Above each front leg of a 25 kg drone, this part ties two 1.2 mm aluminium decks together, 48 mm apart, so that a landing does not bend the lower one alone. Both decks have four 4.5 mm holes on 24 × 31 mm, in line with each other; M4 screws come 6.8 mm in from below, through the leg's socket, and 8.8 mm in from above. A 3 g landing pulls with 1,100 N on each of the two inboard lower screws, every gram counts, and 120 are needed a year.

Four screw lines and a fixed height are all that the decks ask for, so the rest of a solid block would be dead weight. I keep four columns of 8 mm diameter and join them by two crossed webs of 1.6 mm, which hold them square to each other.

Around an M4 thread a column has 50.3 − 12.6 = 37.7 mm² left, so 1,100 N gives 29 MPa. Each end is threaded 10 mm deep, more than either screw needs.

The section is the same over the full 48 mm, so it is milled from 6061 in one direction. The corners where the webs cross have a 4.2 mm radius for an 8 mm cutter.

The model, in CadQuery:

```python
"""Leg block."""

import math
import cadquery as cq

PITCH = {3: 0.5, 4: 0.7, 5: 0.8}
BLOCK = 48
BLOCK_R = 4.2
SOCKET_SCREWS = [(x, y) for x in (-16, 8) for y in (-15.5, 15.5)]
COLUMN_D, COLUMN_WEB, COLUMN_TAP = 8, 1.6, 10


def tan(degrees):
    return math.tan(math.radians(degrees))


def turned(outline):
    """A body of revolution from (radius, place along the axis) corners."""
    return cq.Workplane("XZ").polyline(outline).close().revolve(360, (0, 0, 0), (0, 1, 0))


def tapped_hole(d, depth):
    """A blind thread down from z = 0, with its core hole three pitches deeper."""
    core, deep = (d - PITCH[d]) / 2, depth + 3 * PITCH[d]
    return turned([(0, 0), (d / 2, 0), (d / 2, -depth), (core, -depth), (core, -deep), (0, -deep - core / tan(70))])


def make_leg_block():
    (x0, y0), (x1, y1) = SOCKET_SCREWS[0], SOCKET_SCREWS[-1]
    block = cq.Workplane("XY").pushPoints(SOCKET_SCREWS).circle(COLUMN_D / 2).extrude(BLOCK)
    web = cq.Workplane("XY").box(math.dist((x0, y0), (x1, y1)), COLUMN_WEB, BLOCK, centered=(True, True, False))
    for side in (1, -1):
        angle = side * math.degrees(math.atan2(y1 - y0, x1 - x0))
        block = block.union(web.rotate((0, 0, 0), (0, 0, 1), angle).translate(((x0 + x1) / 2, 0, 0)))
    block = (
        block.edges("|Z")
        .filter(lambda e: min(abs(abs(e.Center().x - x) - COLUMN_D / 2) for x in (x0, x1)) > 1e-6)
        .fillet(BLOCK_R)
    )
    hole = tapped_hole(4, COLUMN_TAP)
    for x, y in SOCKET_SCREWS:
        block = block.cut(hole.translate((x, y, BLOCK)))
        block = block.cut(hole.rotate((0, 0, 0), (1, 0, 0), 180).translate((x, y, 0)))
    return block


result = make_leg_block()
```
